A small proximity switch on a sack gripper has to stand beside a sliding rod, and this post holds it there, fixed for good to a steel deck 82 mm below the switch's centre. The switch is 40 mm long, 26 high and 12 thick, senses steel within 4 mm of one end, and is held by two M4 × 16 screws 14 mm apart, one above the other, 10 mm from its centre on the side away from that end. Expect knocks of 50 N in service, and a need of 1,200 a year.

The post must not trip the switch it carries. I make it 20 mm wide and set it behind the switch's rear half only, so its edge stays 20 mm from the sensing end, five times the switch's range.

It is a plain strip of 6 mm S235, cut by laser and welded to the deck by its square foot. The strip is 98 mm long and ends 16 mm above the switch's centre, with 5 mm radii on the free corners.

A 50 N knock on the switch's flat side bends the post at its foot: 50 N × 82 mm = 4.1 N m on 20 × 6² / 6 = 120 mm³, or 34 MPa, so it springs back and the switch keeps its gap.

The two M4 threads are cut straight into the plate. The screws pass 12 mm of switch and have 4 mm left to bite, which is enough for 25 grams.

The part in FreeCAD (millimetres):

```python
"""Switch post. The origin is level with the switch's centre; y points down to the deck, x toward the sensing end, and the switch lies on the face at z = 6."""

import FreeCAD as App
import Part
from FreeCAD import Vector

DECK_Z = -208
SWITCH_Z = -126
SWITCH_SPOTS = [(-10, 7), (-10, -7)]
SWITCH_POST_T = 6

SWITCH_TAPS = [Part.makeCylinder(4 / 2, SWITCH_POST_T + 2, Vector(*spot, -1)) for spot in SWITCH_SPOTS]

x, foot = SWITCH_SPOTS[0][0], SWITCH_Z - DECK_Z

plate = Part.makeBox(20, foot + 16, SWITCH_POST_T, Vector(x - 10, -16, 0))
corners = [
    e for e in plate.Edges
    if abs(e.CenterOfMass.y + 16) < 0.01 and abs(e.CenterOfMass.z - SWITCH_POST_T / 2) < 0.01
]
plate = plate.makeFillet(5, corners)

result = plate.cut(SWITCH_TAPS)
Part.show(result)
```
